- Carries torque from a spur gear to a bevel pinion through the middle of a fork, round another shaft, in a snake robot's joint.
- Stations are counted from the hinge along the common axis.
- Fork: two drawn-cup needle bearings without inner rings, for a 10 mm shaft, at 32–42 and 46–56.
- Pinion: hexagonal socket, 9.00 mm across flats, from 25.0 to 30.5. A 10 × 16 × 0.5 mm shim follows it.
- Spur gear: hexagonal hole, 9.00 mm across flats, from 56.1 to 64.3. It is fitted last, from behind.
- Inner shaft: 6.97 mm, turning at another speed; no contact allowed.
- Torque: 3.9 N m at stall, reversing. Speed: up to 76°/s.
- Greased, dry surroundings.
- Yearly need: 15.

The needles run straight on this part, so its surface is a bearing race: 16MnCr5, turned and drilled, case-hardened, then ground to 9.99 mm.

The bore is 7.3 mm, which leaves 0.16 mm all round the inner shaft and a wall of 1.3 mm. Both hexagons are milled to 8.94 mm across flats, 0.06 under their holes. That gap is for retaining compound, which takes the play out. The thinnest wall, under the flats, is 0.8 mm. Counted as a round tube of 8.94 mm, it sees about 50 MPa of shear at 3.9 N m.

No hexagon is larger than the round, so the sleeve passes through both bearings from the front, and the gear slides on from behind. The front hexagon ends at 30.5, where the round begins and centres the shim. The sleeve starts at 25.2, 0.2 mm short of the socket's floor, and both ends are chamfered, the rear one to enter the needles without harm.

The part in FreeCAD (millimetres):

```python
"""Twist sleeve. Hardened and ground, for the needles run on it"""

import math

import FreeCAD as App
import Part
from FreeCAD import Vector

NOSE = 38
LIP_L = 1
BREAK = 0.3  # lead-in chamfers
FLOAT = 0.1
HEX_PLAY = 0.06  # of a milled hexagon in its broached hole; the compound fills it
BEARING_FIT = 0.01
BEARING_W = 5
SPACER_L = 4
FRONT_BEARING = NOSE + LIP_L
SPACER = FRONT_BEARING + BEARING_W
REAR_BEARING = SPACER + SPACER_L
NUT = REAR_BEARING + BEARING_W
NUT_L = 3
TUBE_D = 10
THRUST_T = 0.5
CROTCH = 31
SLEEVE_BORE = 7.3
SLEEVE_HEX = 9
SLEEVE_SOCKET = 5.5
SLEEVE_GEAR_W = 4
OUTER_END = NUT + NUT_L
GEAR_PLATE = OUTER_END + 0.3
GEAR_PLATE_T = 3.5
PINION_HEX_FROM = GEAR_PLATE + GEAR_PLATE_T
SLEEVE_GEAR = PINION_HEX_FROM + 0.5
SLEEVE_END = SLEEVE_GEAR + SLEEVE_GEAR_W


def half_section(points):
    """A turned piece's section, from (radius, z)."""
    corners = [Vector(r, 0, z) for r, z in points]
    return Part.Face(Part.makePolygon(corners + corners[:1]))


def flats(across_flats, d, z, length):
    """What milling a hexagon takes off a shaft of diameter d."""
    r = across_flats / 2 / math.cos(math.radians(30))
    angles = [math.radians(30 + 60 * i) for i in range(6)]
    corners = [Vector(r * math.cos(a), r * math.sin(a), z) for a in angles]
    hexagon = Part.Face(Part.makePolygon(corners + corners[:1]))
    return Part.makeCylinder(d, length, Vector(0, 0, z)).cut(hexagon.extrude(Vector(0, 0, length)))


SLEEVE_D = TUBE_D - BEARING_FIT


def shaft_end(shoulder, d, end):
    return [(d / 2, shoulder), (d / 2, end - 2 * BREAK), (d / 2 - 2 * BREAK, end)]


SLEEVE_SHOULDER = CROTCH - THRUST_T
SLEEVE_START, SLEEVE_FLATS = SLEEVE_SHOULDER - SLEEVE_SOCKET + 0.2, OUTER_END + FLOAT
SLEEVE_OUTSIDE = [(SLEEVE_D / 2 - 2 * BREAK, SLEEVE_START)] + shaft_end(SLEEVE_START + 2 * BREAK, SLEEVE_D, SLEEVE_END)

section = half_section(SLEEVE_OUTSIDE + [(SLEEVE_BORE / 2, SLEEVE_END), (SLEEVE_BORE / 2, SLEEVE_START)])
tube = section.revolve(Vector(0, 0, 0), Vector(0, 0, 1), 360)
for start, end in ((SLEEVE_START, SLEEVE_SHOULDER), (SLEEVE_FLATS, SLEEVE_END)):
    tube = tube.cut(flats(SLEEVE_HEX - HEX_PLAY, TUBE_D, start, end - start))

result = tube.removeSplitter()
Part.show(result)
```
